We need the piece of topside beside the fuel and battery bay of a 6 m workboat, 24 a year. Measure x from the transom, y from the centreline and z from the keel, all to the inner face.

It butts against the aft side plate at x 2,140, and against the curved bow side on a line from (3,200, 795, 632) down to (2,967, 674, 211). Both are aluminium, 3.42 mm thick. Its top meets the hull flange at z 632, y 795. Its foot meets the bottom plate at z 211, y 674. Frames stand at x 2,490 and 2,850, and a stringer runs at z 400.

Two M26 skin fittings with 40 mm flanges discharge bilge and drain water at x 2,900, z 508 and 464. The loaded waterline is at 390. Expect 15 kPa from waves, salt water and knocks from quays.

The edges at the four neighbours lie in one plane, so this is a flat plate, laser-cut from 5052-H32 and welded in. No forming is needed.

I make it 3.42 mm thick, so that both butt welds join equal edges and the outside runs flush. Strength then isn't the limit. The largest field lies between stringer and flange, (632 - 400) / cos 16° = 241 mm high. Treated as a long strip it sees 0.5 x 0.015 x 241² / 3.42² = 37 MPa, against about 90 for welded 5052. The rest is margin for quays.

The forward edge is cut on the slant, along the line where the bow's curve begins.

The two outlets get 27 mm holes for their M26 threads. Along the sloping plate they are 46 mm apart, which leaves 6 mm between the 40 mm flanges. The lower hole's edge stays about 60 mm above the loaded waterline. The plate is painted after welding.

CAD program (CadQuery, mm):

```python
"""Side mid, drawn flat for starboard, where the boat's y is negative; turned over, the same plate fits to port.

In the finished part x runs forward from the transom, y up the slope from the top edge (so the plate lies at negative y), and z outward from the inner face.
"""

import math
import cadquery as cq

SIDE_T = 3.42
DECK_FLANGE_T = 6.35
HEAVY_T = 9.53
SHEER_Z = 650
SPACER_T = 2
SEAL_Z = SHEER_Z - DECK_FLANGE_T - SPACER_T
HULL_TOP = SEAL_Z - HEAVY_T
PARALLEL_X = 3200
KEEL_Z = 5
DEADRISE = 17
SIDE_Y = 795
SIDE_FLARE = 16
STEM_RAKE = 29
BULKHEADS = (2140, 3195, 5260)
OUTLETS = ((2900, 508), (2900, 464))


def tan(degrees):
    return math.tan(math.radians(degrees))


# Rise and inward run per unit of length up the side's slope
rise = math.cos(math.radians(SIDE_FLARE))
run = math.sin(math.radians(SIDE_FLARE))

# The chine, where the side meets the bottom
chine_y = (KEEL_Z + SIDE_Y * tan(DEADRISE) - HULL_TOP) / (rise - run * tan(DEADRISE))

# The limit at which the flat plate butts against its rolled neighbour
chine_x = PARALLEL_X + chine_y * tan(STEM_RAKE) * rise

OUTLET_PLACES = [(x, (z - HULL_TOP) / rise) for x, z in OUTLETS]

plate = (
    cq.Workplane("XY")
    .polyline([(BULKHEADS[0], chine_y), (chine_x, chine_y), (PARALLEL_X, 0), (BULKHEADS[0], 0)])
    .close()
    .pushPoints(OUTLET_PLACES)
    .circle(27 / 2)
    .extrude(SIDE_T)
)

result = plate
```
